Your part is one half of the forearm of a posable toy robot, split on the plane in which the elbow bends. The mating half follows your joint and stays closed for life.

Measure from the elbow pin's axis on the split plane, x toward the wrist.
- Elbow: a 2 mm rivet with a 3.6 mm head gripping 7.8 mm over both halves. The upper arm's tongue is 3.6 mm thick, its nose 2.7 mm in radius, with a heel that stands up to 4.6 mm from the pin on the outer side. Beside the tongue the upper arm is cut back to at least 4.5 mm from the pin, and slopes back to 7 mm at its inner edge, where the folded forearm comes. The elbow bends from straight to 90° and holds its pose.
- Wrist, ending at x 13: the fist's peg turns all the way round here and holds its pose. Its neck is 5.1 mm across and 1.9 mm long; its head is 7.4 mm across, ends at x 6.7 and carries an O-ring on a 5.1 mm seat centred at x 8.7, cord 1.5 mm.

Forcing the straight elbow backward puts 0.45 N m on its stop for 10 s. A pull on the fist is 90 N. Quantity: 200,000 a year.

Since it never opens, the joint is an ultrasonic weld in ABS. This half carries two pegs 1.8 mm long and two ridges 0.4 mm high, one along each edge, which melt into the other half.

The fork's gap is 3.85 mm over both halves. A recess 4.95 mm across in the cheek holds an O-ring of 1 mm cord, squeezed to 0.8 mm against the tongue. Outside, a 3.8 mm counterbore takes the rivet's head, or on the other arm its rolled end, and leaves 1.3 mm of cheek. Under 90 N that bears at 90/(2 x 2 x 1.3) = 17 MPa.

The fork's floor stops the folded elbow. For the straight arm, the outer wall ends square over the pin and meets the heel about 3.5 mm out, so 0.45 N m becomes 130 N, shared by both halves. The pin pulls back with the same 130 N, so this is the cheeks' worst load: 130/(2 x 2 x 1.3) = 25 MPa, where ABS yields at about 40.

At the wrist, a 1.7 mm cuff wall with a 5.35 mm bore traps the peg's head in a 7.65 mm chamber, which squeezes its ring by 15%. The body is a barrel about 12.5 mm across with raised guards.

The model, in CadQuery:

```python
"""Forearm peg half."""

import math
import cadquery as cq

FOREARM = 13
DRAFT, CORE_DRAFT, LEAD_IN = 1, 0.6, 30
PLAY = 0.1
RUN = 0.25  # play of a moulded bearing on its diameter
LINE_W, LINE_DEEP = 0.6, 0.3  # panel lines
CORD = 1.5
GROOVE_W = 2
WRIST_RING = 5
STRETCH = 0.1  # of a ring's bore on its seat
ELBOW_GLAND = (4.95, 0.8)  # across, and from the tongue to its floor
PEG_D = 1.8
RIDGE_H = 0.4
TONGUE_R, TONGUE_T = 2.8, 3.6
PIN_D = 2
PIN_GRIP = 7.8
PIN_HEAD = 3.6
FOREARM_FORM = (-4, (-1.4, 4.35, 3), (6.5, 6.6, 16), (FOREARM - 0.25, 5.7, 1))  # the elbow end, then x, radius and blend along the barrel
FOREARM_PEGS = ((4.5, 2.8), (4.5, -2.8))
FOREARM_WELDS = (((3.4, 4.8), (12, 4.8)), ((3.4, -4.8), (12, -4.8)))
WRIST_D, WRIST_HEAD, WRIST_L, CUFF_WALL = 5.1, 7.4, 6.3, 1.8


def outline(points, grow=0, z=0):
    """The corners of a polygon, listed anticlockwise, and grown all round."""
    corners = [cq.Vector(p[0], p[1], z) for p in points]
    moved = []
    for before, corner, after in zip(corners[-1:] + corners, corners, corners[1:] + corners[:1]):
        a, b = ((q - p).normalized().cross(cq.Vector(0, 0, 1)) for p, q in ((before, corner), (corner, after)))
        moved.append(corner + (a + b) * (grow / (1 + a.dot(b))))
    return moved


def taper(length, draft=DRAFT):
    return abs(length) * math.tan(math.radians(draft))


def block(points, root, tip, draft=DRAFT):
    """A rib, pad or pocket along z: the outline holds at its tip, and the draft widens it toward its root."""
    sections = [outline(points, taper(tip - root, draft), root), outline(points, 0, tip)]
    wires = [cq.Wire.makePolygon(section, close=True) for section in sections]
    return cq.Workplane(obj=cq.Solid.makeLoft(wires, True))


def pin(at, d, root, tip, draft=CORE_DRAFT):
    """A boss, peg or cored hole along z: d holds at its tip, and the draft widens it toward its root."""
    plane = cq.Plane(origin=(*at, root), xDir=(0.8, 0.6, 0), normal=(0, 0, tip - root))
    cone = cq.Solid.makeCone(d / 2 + taper(tip - root, draft), d / 2, abs(tip - root))
    return cq.Workplane(obj=cone.moved(cq.Location(plane)))


def lead_in(at, d, face, way):
    """A funnel, d across at a face, that guides a peg or the cord of an O-ring past an edge."""
    deep = 0.65 * d
    return pin(at, d - 2 * taper(deep, LEAD_IN), face - way * PLAY, face + way * deep, LEAD_IN)


def turned(points):
    """A body of revolution about z from corners (r, z), listed anticlockwise."""
    return cq.Workplane("XZ").polyline(points).close().revolve(360, (0, 0, 0), (0, 1, 0))


def stripe(points, z0, z1):
    """A panel line through the points, cut from z0 to z1."""
    path = cq.Edge.makeSpline([cq.Vector(*p, 0) for p in points])
    sides = []
    for way in (1, -1):
        side = [path.positionAt(k / 8) + path.tangentAt(k / 8).cross(cq.Vector(0, 0, way * LINE_W / 2)) for k in range(9)]
        sides.append([(p.x, p.y) for p in side])
    there, back = sides[0], sides[1][::-1]
    return (
        cq.Workplane("XY")
        .workplane(offset=z0)
        .spline(there)
        .lineTo(*back[0])
        .spline(back[1:], includeCurrent=True)
        .close()
        .extrude(z1 - z0)
    )


def along_weld(line, width, high, draft):
    (x0, y), (x1, _) = line
    y0, y1 = y - width / 2, y + width / 2
    return block([(x0, y0), (x1, y0), (x1, y1), (x0, y1)], 0, -high, draft)


def forearm_body(grow=0):
    """A barrel with a round elbow end."""
    end, shoulder, belly, cuff = FOREARM_FORM
    # the wrist end leans from the cuff to FOREARM + 0.4 at y = -9
    foot = cuff[0] + (FOREARM + 0.4 - cuff[0]) * (cuff[1] - grow) / (cuff[1] + 9)
    points = [(end, grow), (foot, grow), cuff, belly, shoulder, (end, 3.1, 2)]
    corners = outline(points, grow)
    face = cq.Face.makeFromWires(cq.Wire.makePolygon(corners, close=True))
    for point, corner in zip(points, corners):
        if len(point) > 2:
            vertex = min(face.Vertices(), key=lambda v: (v.Center() - corner).Length)
            face = face.fillet2D(point[2] + grow, [vertex])
    body = cq.Solid.revolve(face, 360, cq.Vector(0, 0, 0), cq.Vector(1, 0, 0))
    return cq.Workplane(obj=body).rotate((0, 0, 0), (1, 0, 0), -90)


def wrist_room():
    bore, drum, wall = (WRIST_D + RUN) / 2, (WRIST_HEAD + RUN) / 2, FOREARM - CUFF_WALL
    room = turned([(0, 4.1), (drum, 4.3), (drum, wall - 0.1), (bore, wall), (bore, FOREARM + 1), (0, FOREARM + 1.2)])
    return room.rotate((0, 0, 0), (0, 1, 0), 90)


def fork_slot():
    """Its floor stops the folded elbow. Its outer wall ends square at the pin, where the tongue's heel butts on it when the arm is straight."""
    return block([(-8, -8), (TONGUE_R, -8), (TONGUE_R, TONGUE_R), (0, TONGUE_R), (0, 5), (-8, 5)], 0, (TONGUE_T + RUN) / 2)


def elbow_gland():
    """The recess in each cheek of the fork; it holds an O-ring by its rim and presses it on the tongue."""
    r, cheek, floor = ELBOW_GLAND[0] / 2, (TONGUE_T + RUN) / 2, TONGUE_T / 2 + ELBOW_GLAND[1]
    return turned([(0, cheek - PLAY), (r + 0.25, cheek - PLAY), (r, cheek + 0.15), (r, floor), (0, floor)])


def forearm():
    guards = ([(0.8, 3.8), (6, 3.7), (6.6, 9), (0, 9)], [(7.2, 3.7), (11.4, 3.1), (12.4, 4.6), (12.4, 9), (7.7, 9)])
    arm = forearm_body()
    for corners, proud in zip(guards, (0.9, 0.6)):  # elbow guard and cuff plate
        arm = arm.union(block(corners, -1, 8, 2).intersect(forearm_body(proud)))
    for line in (((1.6, 2.2), (6, 2.6), (11.8, 1.5)), ((2, -2.8), (7, -4.2), (11.8, -3.3))):
        arm = arm.cut(stripe(line, 1, 8).cut(forearm_body(-LINE_DEEP)))
    arm = arm.intersect(cq.Workplane("XY").box(60, 60, 20, centered=(True, True, False)))

    room = wrist_room()
    for at in FOREARM_PEGS:
        room = room.cut(pin(at, 3.4, 7, -1))
    arm = arm.cut(room).cut(fork_slot())
    for side in (1, -1):
        at = (FOREARM + GROOVE_W - WRIST_L, side * (WRIST_RING + STRETCH + CORD) / 2)
        arm = arm.cut(lead_in(at, CORD + PLAY, 0, 1))
    arm = arm.cut(elbow_gland())
    arm = arm.cut(pin((0, 0), PIN_HEAD + 2 * PLAY, 7, PIN_GRIP / 2))
    return arm.cut(cq.Workplane("XY").circle((PIN_D + PLAY) / 2).extrude(10))


half = forearm()
for at in FOREARM_PEGS:
    half = half.union(pin(at, PEG_D - 0.35, 0, -1.8))
for line in FOREARM_WELDS:
    half = half.union(along_weld(line, 0.05, RIDGE_H, 30))

result = half
```
